At the top of a drone's spray lance, an 18 mm tube, we need the moving half of a joint that lets the lance swing from straight down to 90 degrees aside. All sizes are from the level pivot, whose 6 mm shoulder screw ends in 7 mm of M5 thread: the fixed bracket's cheek, 20 mm wide, stands behind a 0.5 mm washer whose front face lies in the plane of the tube's axis, its foot is 10 mm below the pivot, one side 10 mm beside it is the other stop, the corner between foot and side is rounded to a 12 mm radius, and a flange crosses 14 mm above. The tube is bonded in, with its end 14 mm below the pivot and a rivet of 4 mm at 24 mm, through the one wall on the cheek's side; disc springs clamp the joint with 600 N, spray wets it, and 800 are needed a year.

Since it continues a round tube, the knuckle is turned from 6061-T6 bar, 22 mm across and 42 mm long, and then milled.

- **Lap:** half of the upper 18 mm is cut away to the centre plane, so the lance hangs in line with the joint. The cut ends in a flat shoulder 10 mm below the pivot, which meets the cheek's foot when the lance hangs and the cheek's side when it is swung out. Between the two it passes the cheek's round corner, with 0.8 mm to spare halfway.
- **Top:** it ends 8 mm above the pivot with a 1.5 mm chamfer. Its corner sweeps 12.8 mm and so clears the flange at 14 mm.
- **Thread:** M5 through the remaining 11 mm; the screw uses 7 mm.
- **Socket:** 18.2 mm bore, 20 mm deep, with a lead-in and a 1.9 mm wall. A 4 mm floor separates it from the shoulder. One 4.1 mm hole takes the rivet.

The model, in build123d:

```python
"""Rod knuckle, as it hangs. z = 0 is 18 mm above the pivot; the tube's axis is x = y = 0, and the cheek stands toward -x."""

from build123d import *

GEAR_D = 18
BOND, LEAD_IN = 0.2, 0.5  # play of a drawn tube in its socket, and the chamfer at a socket's mouth
RIVET_HOLE = 4.1
PIVOT_THREAD = 5
KNUCKLE_Z = -18
CHEEK = 10
KNUCKLE_D, KNUCKLE_TOP, KNUCKLE_CHAMFER, KNUCKLE_SEAT, KNUCKLE_END, ROD_RIVET = 22, -10, 1.5, -32, -52, -42
X = Vector(1, 0, 0)
Z = Vector(0, 0, 1)


def peg(at, along, d, length, mode=Mode.ADD):
    """A cylinder from a point along a direction, on the piece that is being built."""
    add(Solid.make_cylinder(d / 2, length, Plane(origin=at, z_dir=along)), mode=mode)


def drill(at, along, d, depth):
    peg(at, along, d, depth, Mode.SUBTRACT)


def socket_bore(at, along, d, depth, lead=LEAD_IN):
    """A bore with a lead-in at its mouth."""
    drill(at, along, d, depth)
    add(Solid.make_cone(d / 2 + lead, d / 2 - lead, 2 * lead, Plane(origin=at, z_dir=along)), mode=Mode.SUBTRACT)


def block(xs, ys, zs, mode=Mode.ADD):
    add(Solid.make_box(xs[1] - xs[0], ys[1] - ys[0], zs[1] - zs[0], Plane((xs[0], ys[0], zs[0]))), mode=mode)


def turned(profile):
    """A body of revolution about z from (radius, z) points."""
    with BuildPart() as part:
        with BuildSketch(Plane.XZ):
            Polygon(*profile, align=None)
        revolve(axis=Axis.Z)
    return part.part


r = KNUCKLE_D / 2
with BuildPart() as part:
    add(turned([(0, KNUCKLE_TOP), (r - KNUCKLE_CHAMFER, KNUCKLE_TOP), (r, KNUCKLE_TOP - KNUCKLE_CHAMFER), (r, KNUCKLE_END), (0, KNUCKLE_END)]))
    block((-r, 0), (-r, r), (KNUCKLE_Z - CHEEK, 0), Mode.SUBTRACT)
    socket_bore((0, 0, KNUCKLE_END), Z, GEAR_D + BOND, KNUCKLE_SEAT - KNUCKLE_END)
    drill((0, 0, KNUCKLE_Z), X, PIVOT_THREAD, r)
    drill((0, 0, ROD_RIVET), -X, RIVET_HOLE, r)

result = part.part
```
